Behind the roller of a street sweeper, litter and dust must not escape under the tunnel's rear plate, whose foot is 105 mm above the road. This part closes that gap. At the plate it stands between two side walls 844 mm apart, which also end 105 mm above the road; below them hang rubber side flaps, 856 mm apart. A fan draws air out of the tunnel through the bin. The plate offers four M5 threads, 125 mm above the road and 130 and 380 mm to each side of the middle, and a steel strip clamps the part from behind. It meets stones, kerbs and water every night, and 150 are wanted a year.

The gap must be closed by something that gives way to a stone and comes back. I use 4 mm EPDM sheet, which stands water and weather, cut with a steel-rule die: a plain outline like this needs nothing dearer.

It is 840 mm wide, so it has 2 mm to each wall and doesn't rub there. Below the walls it has 8 mm to each side flap. It hangs from 144 mm down to 8 mm above the road. That leaves 97 mm free below the plate's foot to bend over an obstacle, and the edge doesn't drag and wear on flat ground. But the gap isn't shut tight: 8 mm stays open under the edge and at each end, and grit finer than that can slip out. The fan draws air in through these slots, but a draught doesn't stop a small stone, so the flap as drawn misses the brief. It must be cut 8 mm longer, to touch the road, and from 100 mm above the road down 6 mm wider at each end, which leaves 2 mm to each side flap. Its edge then drags, and the flap has to be renewed as it wears. Whether the fan holds the dust back at what stays open has to be tried on a machine before the batch is cut.

Four 5.5 mm holes match the threads. They sit 19 mm below the top edge and 40 mm in from the ends, so the rubber has material round each screw, and the clamp strip spreads the load between them.

CAD program (CadQuery, mm):

```python
"""Cross flap."""

import cadquery as cq

WALL_Y = 422
FLAP_T = 4
FLAP_Z = (8, 144)
STRIP_Z = (106, 144)
CROSS_FLAP_Y = (-380, -130, 130, 380)
CLEAR = {3: 3.4, 4: 4.5, 5: 5.5, 6: 6.6, 8: 9, 10: 11, 12: 13.5}

ys = (2 - WALL_Y, WALL_Y - 2)
zs = FLAP_Z
t = FLAP_T
screws = CROSS_FLAP_Y
height = sum(STRIP_Z) / 2
hole = CLEAR[5]

flap = (
    cq.Workplane("YZ")
    .center(sum(ys) / 2, sum(zs) / 2)
    .rect(ys[1] - ys[0], zs[1] - zs[0])
    .extrude(t)
    .edges("|X")
    .fillet(2)
)

screw_holes = (
    cq.Workplane("YZ")
    .pushPoints([(y, height) for y in screws])
    .circle(hole / 2)
    .extrude(t)
)

result = flap.cut(screw_holes)
```
